This ring joins the barrel of a diffusion pump to the water-cooled baffle above it. Heights are from the sealing face.
- Barrel: 122 mm outside; its end lies 6 mm below the sealing face. The joint is permanent and vacuum-tight.
- A jet stack 114 mm across must lift out through the ring.
- The baffle's flat rim, 112 mm inside and 145 mm outside, lands on the sealing face. The seal is an O-ring, 119 mm inside, 4 mm cord.
- M10 × 80 bolts come from below on a 160 mm circle: eight equal positions, the first at 22.5° from the foreline, seven of them used. Washers are 20 mm across and 2 mm thick. The bolts must engage at least 10 mm in threads that begin 57 mm above the sealing face. They are tightened to 10 Nm.
- A 10 × 20 mm bar that carries a water fitting is welded under the edge, from 85 mm off the axis outward.
- Make 200 a year.

Bolt length sets the thickness. An 80 mm bolt less 2 mm of washer, 57 mm of baffle and 10 mm of flange leaves 11 mm in the thread; a 12 mm flange would leave 9 mm, which is too little.

The ring is stainless, turned, and welded to the barrel in a socket 4 mm deep. Above the socket the bore closes to 116 mm, 1 mm clear of the jet stack all round. The O-ring groove runs from 120 to 130 mm across, inside the baffle's rim, and is 3 mm deep, so the 4 mm cord is squeezed by 25 %. Between groove and socket 3 mm of metal remains. Welding would distort the sealing face, so face and groove are finished afterwards.

An outside diameter of 185 mm carries the washers, which reach 180 mm, and gives the fitting's bar some land.

The bolts pull 7.5 mm outside the baffle's edge, so overtightening dishes the ring. I estimate that this starts near 20 Nm, still to be tested.

CAD program (CadQuery, mm):

```python
"""Inlet flange. Its underside lies at z = 0, its sealing face at z = 10."""

import cadquery as cq

WELD_GAP = 0.4
EDGE = 0.4
LEAD = 0.7
GROOVE = {4: (5, 3), 2: (2.7, 1.5)}  # O-ring cord: groove width and depth
BARREL_D = 122
INLET_D = 185
INLET_T = 10
INLET_BORE = 116
INLET_SOCKET = 4
INLET_PCD, INLET_HOLES, INLET_HOLE, INLET_START, INLET_SEAL = 160, 8, 12, 22.5, 120

socket = BARREL_D + WELD_GAP
width, depth = GROOVE[4]

result = (
    cq.Workplane("XY")
    .circle(INLET_D / 2)
    .extrude(INLET_T)
    .edges("%CIRCLE")
    .chamfer(LEAD)
    .faces(">Z")
    .workplane()
    .hole(INLET_BORE)
    .faces(">Z")
    .edges(cq.selectors.RadiusNthSelector(0))
    .chamfer(EDGE)
    .faces("<Z")
    .workplane()
    .circle(socket / 2)
    .cutBlind(-INLET_SOCKET)
    .faces(">Z")
    .workplane()
    .circle(INLET_SEAL / 2 + width)
    .circle(INLET_SEAL / 2)
    .cutBlind(-depth)
    .faces(">Z")
    .workplane()
    .polarArray(INLET_PCD / 2, INLET_START, 360, INLET_HOLES)
    .hole(INLET_HOLE)
)
```
